A small round robot car has two identical levels, 24 mm apart. This part is one level. Positions are in mm from its middle, with +x to the tail.

- Spacers, M3: (±40, 0), (0, ±15).
- Tail support, M3: (47, 0), pushing up with at most about 2 N.
- Upright motor plates, 1.5 thick, with tabs 5 wide and 1.3 long: x = -0.3 and 9.7, y = ±22.35.
- Controller board, M3, each within 0.3: (-31.7, -24.8), (-30.4, 23.4), (20.4, -19.7), (20.4, 8.2).
- Micro servo, 12.5 x 23.2, long side along y: centre (31.1, -5.2), M2 screws 27.8 apart.
- Encoder discs, 26 across: x = -16, y = ±16, centred 12 from the level's face.
- Wheels, 61 across, on the same axis: inner faces at y = ±46.5.
- Spare M3 places for add-ons.
- Inside a 110 circle, at most 30 g, no sharp edges.
- 40,000 a year, same part for both levels.

Nearly everything here is a hole in a flat sheet, and 40,000 a year pays for a progressive die. I stamp it from 1.5 mm aluminium 5052. The net area is about 5,710 mm², so it weighs 23 g; 1 mm steel would weigh 45 g and miss the limit.

The outline is a 100 mm circle cut to 86 mm across two flats, which leaves 3.5 mm to each wheel. The flats' corners are rounded to 1.5 mm. Stamping leaves a sharp burr round every edge on one face, so the parts must be tumbled smooth afterwards.

The tab slots are 5.15 x 1.6 mm, so the 1.5 mm plates drop in with little play, and the tabs stay below the far face. The servo window is 12.6 x 23.4 mm. The discs reach 1 mm into the sheet, so each gets a cross-shaped opening 17.8 mm long. M3 holes are 3.2 mm. Straight and curved slots are there for add-ons whose holes fit no pattern. They are 3.2 mm wide, like the holes: an M3 screw measures up to 2.98 mm, and the 0.02 mm that a 3 mm slot would leave is less than a stamped slot varies by. The pair at y = ±10 toward the tail stops 1.6 mm short of the M3 holes at x = 20.4, so the web between is no thinner than the sheet. The larger cornered openings have 0.3 mm radii, to spare the punches.

The model, in build123d:

```python
"""Deck."""

from build123d import *

axle_x = -16
sheet = 1.5
m3_hole = 3.2
case_t = 18.8
mount_x = 20.7
tab_w = 5
tab_pitch = 10
tab_play, tab_end_play, tab_slot_r = 0.1, 0.15, 0.1  # across and along the slot; the plate can turn 0.4 degrees before it is clamped
gearbox_y = 32.5
plate_x, plate_y = axle_x + mount_x, gearbox_y - case_t / 2 - sheet / 2
deck_d, deck_flats, centre_hole_d = 100, 86, 15
slot_w, punch_r = m3_hole, 0.3
caster_x = 47
pillar_places = [(-40, 0), (40, 0), (0, -15), (0, 15)]
rim_holes = [(caster_x, 0), (-caster_x, 0), *[(x, y) for x in (-33, 33) for y in (-33, 33)]]
paired_holes = [(axle_x, 5.6), (axle_x, 26.4), (-8.2, 8.5), (-8.2, 23.4), (-12.5, 33), (12.5, 33), (20.4, 7.9), (20.4, 19.8)]
uno_holes = [(-31.7, -24.8), (-30.4, 23.4)]  # front pair of the Arduino Uno pattern
deck_holes = [*pillar_places, *rim_holes, *uno_holes, *[(x, side * y) for x, y in paired_holes for side in (-1, 1)]]
servo_x, servo_y, servo_w = 31.1, -5.2, 12.6  # 9 g micro servo, 23.2 x 12.5 at most, with M2 screws
servo_l, servo_pitch, servo_hole_d = 23.4, 27.8, 2.2
servo_holes = [(servo_x, servo_y + side * servo_pitch / 2) for side in (-1, 1)]
arc_slot_r, arc_slot_from, arc_slot_span = 46, 8.5, 25
arc_slot_starts = [arc_slot_from, 180 - arc_slot_from - arc_slot_span, 180 + arc_slot_from, -arc_slot_from - arc_slot_span]
slot_y = 10
deck_slots = [(-31.3, -14.1, 0), (13.6, 21, 0), *[(a, b, side * slot_y) for a, b in ((-38.3, -25.9), (8.9, 16.1)) for side in (-1, 1)]]  # from, to, y
side_slots = [(0, 38.1, 12.5, 2.6), (0.3, 26.4, 7.5, 2.8)]  # x, y, length, width
cross_y, cross_l, cross_w = 16, 17.8, 4.6  # room for an encoder disc and its fork
cross_arm_l, cross_arm_w, cross_shift = 14, 6, 0.4


def rim_slots():
    """The deck's four curved slots."""
    with BuildSketch() as slots:
        for start in arc_slot_starts:
            with BuildLine(mode=Mode.PRIVATE) as path:
                CenterArc((0, 0), arc_slot_r, start, arc_slot_span)
            SlotArc(path.edge(), slot_w)
    return slots.sketch


def deck_openings():
    """The deck's side slots, crosses and servo window."""
    with BuildSketch() as openings:
        for side in (-1, 1):
            for x, y, length, width in side_slots:
                with Locations((x, side * y)):
                    Rectangle(length, width)
            with Locations((axle_x + cross_shift, side * cross_y)):
                Rectangle(cross_l, cross_w)
            with Locations((axle_x, side * cross_y)):
                Rectangle(cross_arm_w, cross_arm_l)
        with Locations((servo_x, servo_y)):
            Rectangle(servo_w, servo_l)
        fillet(openings.vertices(), punch_r)
    return openings.sketch


def tab_slots():
    """The deck's slots for both motor plates."""
    with BuildSketch() as slots:
        with Locations((plate_x, 0)):
            with GridLocations(tab_pitch, 2 * plate_y, 2, 2):
                RectangleRounded(tab_w + tab_end_play, sheet + tab_play, tab_slot_r)
    return slots.sketch


with BuildPart() as deck:
    with BuildSketch() as blank:
        Circle(deck_d / 2)
        Rectangle(2 * deck_d, deck_flats, mode=Mode.INTERSECT)
        fillet(blank.vertices().filter_by(lambda v: abs(v.Y) > 1), sheet)
    extrude(amount=sheet)
    extrude(deck_openings(), amount=sheet, dir=(0, 0, 1), mode=Mode.SUBTRACT)
    extrude(tab_slots(), amount=sheet, dir=(0, 0, 1), mode=Mode.SUBTRACT)
    with BuildSketch():
        for a, b, y in deck_slots:
            with Locations(((a + b) / 2, y)):
                SlotCenterToCenter(b - a, slot_w)
    extrude(amount=sheet, mode=Mode.SUBTRACT)
    extrude(rim_slots(), amount=sheet, dir=(0, 0, 1), mode=Mode.SUBTRACT)
    Hole(centre_hole_d / 2)
    with Locations(*deck_holes):
        Hole(m3_hole / 2)
    with Locations(*servo_holes):
        Hole(servo_hole_d / 2)

result = deck.part
```
